We need a shelf along the left side of a demolition robot's chassis, for the oil tank (about 30 kg full) and a 13 kg valve block. Datum: track underside, midway between tracks; x forward, y left, z up, mm.
- Chassis: face y 184, M8 threads at x -470, -125, 125, 497, z 378 and 400.
- Shelf top: z 360. The track belt runs below, up to z 340.
- Tank: M6 at x -503 and 147, y 245 and 305.
- Valve block: M8 at (185, 339), (261, 339), (495, 321).
- Rear hoop: two M8 bolts at x -547, y 247 and 323.
- Side band: inner face y 376, on tabs welded to the shelf.
- Through the chassis side come the tank's 35 mm suction pipe at x -55, z 386, and hoses between x 158 and 475, z 343 to 409.
- Cable mount: M5 at x 148, z 390.

The breaker shakes everything. 150 a year.

One sheet with one bend does it: a shelf from x -572 to 518, and a flange up the chassis to z 414 for the eight M8 screws. Laser and press brake need no tooling of their own.

I choose 6 mm S355 because the tank and valve screws can then thread straight into the shelf, with nearly five turns for an M8. Nuts below would hang into the 14 mm left above the belt. On the shelf, only the hoop gets through holes, as it stands at the rear end, where the belt has already curved down.

The shelf ends at y 375, 1 mm short of the band. Two notches let the pipe and the hoses through: 56 mm long for the suction pipe and 319 mm for the hoses. The long one takes away the flange beside the valve block, so I keep a short piece in front of it, with its own pair of screws at x 497, to hold that end.

CAD program (OpenSCAD, mm):

```openscad
// Left tray.

$fn = 96;
eps = 0.01;

CLEAR_M8 = 9;
CHASSIS_Y = 184;
DECK = 425;
SIDE_PADS = [-470, -125, 125, 497];  // the chassis's pads for the flange's screws: place along x
TRAY_BOLT_Z = [378, 400];
SUCTION_AT = [-55, 386];
TRAY_TOP = 360;
TRAY_T = 6;
TRAY_ENDS = [-572, 518];
SKIRT_Y = 381;
BAND_T = 5;
PANEL_X = -526;
PANEL_T = 5;
HOOP_D = 32;
HOOP_Y = 285;
HOOP_FOOT_BOLT = 38;
TIE_MOUNT = [148, 390];  // x, z
TANK_X = [-486, 130];
TANK_BOLTS = [for (x = [TANK_X[0] - 17, TANK_X[1] + 17], y = [245, 305]) [x, y]];
BASE_VALVE_AT = [337, 321];
BASE_VALVE_BOLTS = [[-152, 18], [-76, 18], [158, 0]];
HOOP_X = PANEL_X - PANEL_T - HOOP_D / 2;

x0 = TRAY_ENDS[0];
x1 = TRAY_ENDS[1];
low = TRAY_TOP - TRAY_T;
top = 414;
inner = CHASSIS_Y;
outer = SKIRT_Y - BAND_T - 1;
bend_r = 10;  // inside the bend

function about(middle, wide) = [middle - wide / 2, middle + wide / 2];

function arc(centre, r, from, to, steps = 24) =
    [for (i = [0:steps]) let (a = from + (to - from) * i / steps)
        centre + r * [cos(a), sin(a)]];

// The bent sheet's section: y across, z up.
module section() {
    centre = [inner + TRAY_T + bend_r, TRAY_TOP + bend_r];
    polygon(concat(
        [[outer, low], [outer, TRAY_TOP]],
        arc(centre, bend_r, 270, 180),
        [[inner + TRAY_T, top], [inner, top]],
        arc(centre, bend_r + TRAY_T, 180, 270)
    ));
}

// What rounding takes off a corner at the origin, with the metal at -x, -y.
module corner_waste(r) {
    translate([-r, -r])
        difference() {
            square(r + eps);
            circle(r);
        }
}

module flange_corner(r) {
    rotate([90, 0, 0])
        translate([0, 0, -TRAY_T - eps])
            linear_extrude(TRAY_T + 2 * eps)
                corner_waste(r);
}

// A gap in the flange that runs on into the shelf.
module notch(ends) {
    r = 4;
    translate([ends[0], CHASSIS_Y - 10, low - eps])
        linear_extrude(DECK - low)
            offset(r) offset(delta = -r)
                square([ends[1] - ends[0], 32]);
}

module shelf_hole(d, p) {
    translate([p[0], p[1], low - eps])
        cylinder(d = d, h = TRAY_T + 2 * eps);
}

module flange_hole(d, x, z) {
    translate([x, inner - eps, z])
        rotate([-90, 0, 0])
            cylinder(d = d, h = TRAY_T + 2 * eps);
}

// A shelf with a flange for the chassis; it reaches out to the side band.
module left_tray() {
    difference() {
        translate([x0, 0, 0])
            rotate([90, 0, 90])
                linear_extrude(x1 - x0)
                    section();

        translate([x1, outer, low - eps])
            linear_extrude(TRAY_T + 2 * eps)
                corner_waste(12);
        translate([x1, inner, top])
            flange_corner(6);
        translate([x0, inner, top])
            mirror([1, 0, 0])
                flange_corner(6);

        for (ends = [about(SUCTION_AT[0], 56), [160, 479]])
            notch(ends);

        for (x = SIDE_PADS, z = TRAY_BOLT_Z)
            flange_hole(CLEAR_M8, x, z);
        for (s = [1, -1])
            shelf_hole(CLEAR_M8, [HOOP_X, HOOP_Y + s * HOOP_FOOT_BOLT]);
        for (p = TANK_BOLTS)
            shelf_hole(6, p);
        for (p = BASE_VALVE_BOLTS)
            shelf_hole(8, BASE_VALVE_AT + p);
        flange_hole(5, TIE_MOUNT[0], TIE_MOUNT[1]);
    }
}

left_tray();
```
